A half-width rack controller hangs from this panel, which is also its visible face. Positions in mm from the panel's centre, seen from the front.
- Rack: M6 at x ±125.85, z ±15.875; rails support it outside x ±118.3. Room 270 x 44.4.
- Case: two tabs lie flat on the back, each with two 5.5 holes for M4, at x ±107, z −2.3 and 8.7. Each tab pulls rearward with 450 N.
- Rocker switch at x −90, z 0: cut-out 19.4 x 13, snaps hold 0.8 to 3 of panel.
- Seventeen 3 mm lamps, pitch 10, from x −53 to 107, z −10.8, entering from behind.
- Lamp board held at x −48, 22 and 92, z 3.2; M4 earth point at x −68, z 0.
- No fastener for case or lamp board may show in front.
- Clean-room air, wiped with isopropanol.
- Yearly need: 60.

The tabs pull 11.3 mm inside the rails' edge. If only the upper half of the panel resists, 3.04 mm steel sees 450 x 11.3 / (21.8 x 3.04² / 6) = 151 MPa, and half the thickness would see four times that. Beside the switch window it is about 239 MPa, over DC01's yield of about 200, so this place needs a test.

A laser cuts outline, rack holes and switch window; the rest is machined from behind, and the panel is powder coated.

Hidden fixings mean welded studs. Four recesses, 7.5 mm wide and 1.5 mm deep, take the weld flanges of the tab studs, so that the tabs lie flat. Round the switch a 24 x 17 mm pocket leaves 2 mm of wall, because 3.04 mm is too thick for its snaps.

The 3.6 mm lamp holes have a 5 mm lead-in at the back to guide the lamps in.

CAD program (FreeCAD, mm):

```python
"""Front panel, lying on its back (z = 0).

The origin is the middle of the bottom edge: x is the brief's x, and y is the brief's z plus 21.8.
"""

import FreeCAD as App
import Part
from FreeCAD import Vector

PANEL_W, PANEL_H, PANEL_T, PANEL_R = 269.2, 43.6, 3.04, 1
RACK_X, RACK_Z, RACK_HOLE = 251.7, 31.75, 7  # IEC 60297 at half width, for M6
MID = PANEL_H / 2
SWITCH_X, SWITCH_CUT, COAT = -90, (19.4, 13), 0.08  # the cut-out as coated
SWITCH_POCKET, SWITCH_WALL = (24, 17, 2.5), 2  # the snaps take 0.8 to 3 mm, so the back is milled down
LAMPS, LAMP_PITCH, LAMP_Z, LAMP_HOLE = 17, 10, 11, 3.6
LAMP_X = [-53 + LAMP_PITCH * k for k in range(LAMPS)]
LAMP_LEAD_IN = 5
RECESS_D, RECESS_DEPTH = 7.5, 1.5  # sinks a tab stud's flange and weld below the panel's back
SIDES = (-1, 1)
TAB_Z = 25
TAB_STUDS = [(a * 107, TAB_Z + b * 5.5) for a in SIDES for b in SIDES]


def block(x, width, height, thickness):
    """A box on the panel's back, centred on x and at mid height."""
    return Part.makeBox(width, height, thickness, Vector(x - width / 2, MID - height / 2, 0))


def rounded_block(x, width, height, radius, thickness):
    """A block with its upright edges rounded."""
    box = block(x, width, height, thickness)
    return box.makeFillet(radius, [e for e in box.Edges if e.BoundBox.ZLength > thickness / 2])


panel = rounded_block(0, PANEL_W, PANEL_H, PANEL_R, PANEL_T)

cuts = [
    Part.makeCylinder(RACK_HOLE / 2, PANEL_T, Vector(a * RACK_X / 2, MID + b * RACK_Z / 2, 0))
    for a in SIDES
    for b in SIDES
]
cuts.append(block(SWITCH_X, *[size + 2 * COAT for size in SWITCH_CUT], PANEL_T))
for x in LAMP_X:
    place = Vector(x, LAMP_Z, 0)
    cuts.append(Part.makeCylinder(LAMP_HOLE / 2, PANEL_T, place))
    cuts.append(Part.makeCone(LAMP_LEAD_IN / 2, LAMP_HOLE / 2, (LAMP_LEAD_IN - LAMP_HOLE) / 2, place))
for x, y in TAB_STUDS:
    cuts.append(Part.makeCylinder(RECESS_D / 2, RECESS_DEPTH, Vector(x, y, 0)))
cuts.append(rounded_block(SWITCH_X, *SWITCH_POCKET, PANEL_T - SWITCH_WALL))

result = panel.cut(cuts).removeSplitter()
Part.show(result)
```
